Design the lid that closes a drone's motor housing from below and cools the drive board inside it. The housing is 69 mm across with a 64.6 mm bore, and has four 7.4 mm bosses for M3 screws from below on a 29 mm radius, at 45 degrees to the arm; its bosses rest on the lid, and its rim stands 0.7 mm off on a gasket. The board's underside lies 3 mm above the lid's inner face, with M3 screws at 25.5 mm on each side across the arm and its hot transistors in the middle, within 20 mm along the arm and 34 mm across it. On half of the 20,000 lids a year a nozzle bracket hangs from a central M4 screw that reaches in 5 mm, steadied by a 2.6 mm peg 6.8 mm out, at 24.4 or 65.6 degrees from the arm's outward line, anticlockwise seen from above, depending on the arm's hand; water that gets in must drain.

Heat has to leave through the lid itself, so it is metal, and pockets, fins and posts at 20,000 a year point to die casting: A380, painted, with a 2.5 mm plate.

Under the transistors the plate rises into a plinth with a 20 x 34 mm pocket. A soft 2 mm thermal pad lies in it and is squeezed by 0.3 mm, which takes up solder and casting tolerance. Two 3 mm posts carry the board and are tapped M3. Nine low fins, 1.5 mm high, add surface below.

In the middle a 20 mm seat comes down level with the fins. With the plinth above, it gives the M4 thread 5.3 mm of metal, so the screw stops short of the pad. Two peg holes beside it let one casting serve both hands of arm.

A low ring, interrupted for the bosses, centres the lid in the bore. The drain hole beside it is 6 mm wide: over a 2 mm hole surface tension can hold 4 x 0.073 / (9810 x 0.002) = 0.015 m, or 15 mm, of water, and the board lies only 5.5 mm above the hole's mouth. At 6 mm it holds back 4 x 0.073 / (9810 x 0.006) = 0.005 m, or 5 mm, at most, which stays below the board. The hole is centred 27 mm out on the arm's line, and the middle fin, the only one in its way, ends at 23 mm on that side.

The model, in CadQuery:

```python
"""Heat sink. z = 0 is the plate's outer face; z points up into the housing, and x out along the arm."""

import math
import cadquery as cq


def sin(degrees):
    return math.sin(math.radians(degrees))


def cos(degrees):
    return math.cos(math.radians(degrees))


def tan(degrees):
    return math.tan(math.radians(degrees))


def ring(radius, count, start=0):
    return [(radius * cos(start + 360 * k / count), radius * sin(start + 360 * k / count)) for k in range(count)]


CAST_DRAFT = 1.5
M3_CLEAR = 3.4
DIAGONAL = 1515
OUTER_REACH = 424
ROTOR_SIDE = DIAGONAL / 2 * sin(22.5)
SPREAD = math.degrees(math.asin(ROTOR_SIDE / OUTER_REACH))
POD_D = 69
POD_WALL = 2.4
POD_SCREW_R, POD_BOSS_D = 29, 7.4
POD_SCREWS = ring(POD_SCREW_R, 4, 45)
SINK_T, FIN_H, DRIVE_LIFT, PAD, PAD_SQUEEZE = 2.5, 1.5, 3, (20, 34, 2), 0.3
POD_GAP = 0.7
WEEP_D, WEEP_X = 6, 27  # wide enough that surface tension can't hold water up to the board
DRIVE_HOLES = [(0, 25.5), (0, -25.5)]
CLEVIS_PEG, CLEVIS_PEG_D, CLEVIS_TURN = (4.8, 4.8), 2.6, SPREAD - 22.5  # the peg aims the nozzle at the aircraft's centre


def post(d, height, draft, z=0, points=((0, 0),)):
    """A drafted boss or cored hole that narrows away from its root; a negative height points down."""
    tip = d / 2 - abs(height) * tan(draft)
    direction = cq.Vector(0, 0, 1 if height > 0 else -1)
    cone = cq.Solid.makeCone(d / 2, tip, abs(height), cq.Vector(0, 0, 0), direction)
    return cq.Workplane("XY", origin=(0, 0, z)).pushPoints(list(points)).eachpoint(lambda loc: cone.moved(loc), True)


def rounded_block(length, width, radius, z, height, taper):
    outline = cq.Sketch().rect(length, width).vertices().fillet(radius)
    return cq.Workplane("XY", origin=(0, 0, z)).placeSketch(outline).extrude(height, taper=taper)


def heat_sink_casting():
    sink = post(POD_D, SINK_T, CAST_DRAFT)

    # a spigot centres it in the pod
    spigot_h = POD_GAP + 1
    spigot = (
        post(POD_D - 2 * POD_WALL + 0.2, spigot_h, 5, SINK_T)
        .cut(post(POD_D - 2 * POD_WALL - 2.2, spigot_h, -5, SINK_T))
        .cut(post(POD_BOSS_D + 0.4, spigot_h, -5, SINK_T, POD_SCREWS))
    )
    sink = sink.union(spigot)

    below = cq.Plane(origin=(0, 0, 0), xDir=(1, 0, 0), normal=(0, 0, -1))
    for x, y, length in ((-2.5, 0, 51), (0, 6, 54), (0, 12, 48), (0, 18, 30), (0, 24, 26)):  # the middle fin stops short of the drain hole
        fins = cq.Workplane(below).pushPoints(list({(x, y), (x, -y)})).slot2D(length, 2).extrude(FIN_H, taper=5)
        sink = sink.union(fins)
    sink = sink.union(post(20, -FIN_H, 5))  # seat of the nozzle's clevis

    px, py = CLEVIS_PEG
    pegs = [(px * cos(turn) - py * sin(turn), px * sin(turn) + py * cos(turn)) for turn in (CLEVIS_TURN, -CLEVIS_TURN)]
    sink = sink.cut(post(CLEVIS_PEG_D + 0.4, 2.2, 4, -FIN_H, pegs))  # for its peg, on a left or a right arm

    sink = sink.union(rounded_block(PAD[0] + 4, PAD[1] + 4, 4, SINK_T, DRIVE_LIFT - 0.8, 5))
    pocket_z = SINK_T + DRIVE_LIFT + PAD_SQUEEZE - PAD[2]
    sink = sink.cut(rounded_block(PAD[0], PAD[1], 2, pocket_z, PAD[2], -5))  # the thermal pad's pocket

    return (
        sink.union(post(6.6, DRIVE_LIFT, 3, SINK_T, DRIVE_HOLES))
        .cut(post(M3_CLEAR, SINK_T, -3, points=POD_SCREWS))
        .cut(post(WEEP_D, SINK_T, -3, points=[(WEEP_X, 0)]))
    )


result = (
    heat_sink_casting()
    .cut(cq.Workplane("XY").circle(2).extrude(10, both=True))
    .cut(cq.Workplane("XY").pushPoints(DRIVE_HOLES).circle(1.5).extrude(10, both=True))
)
```
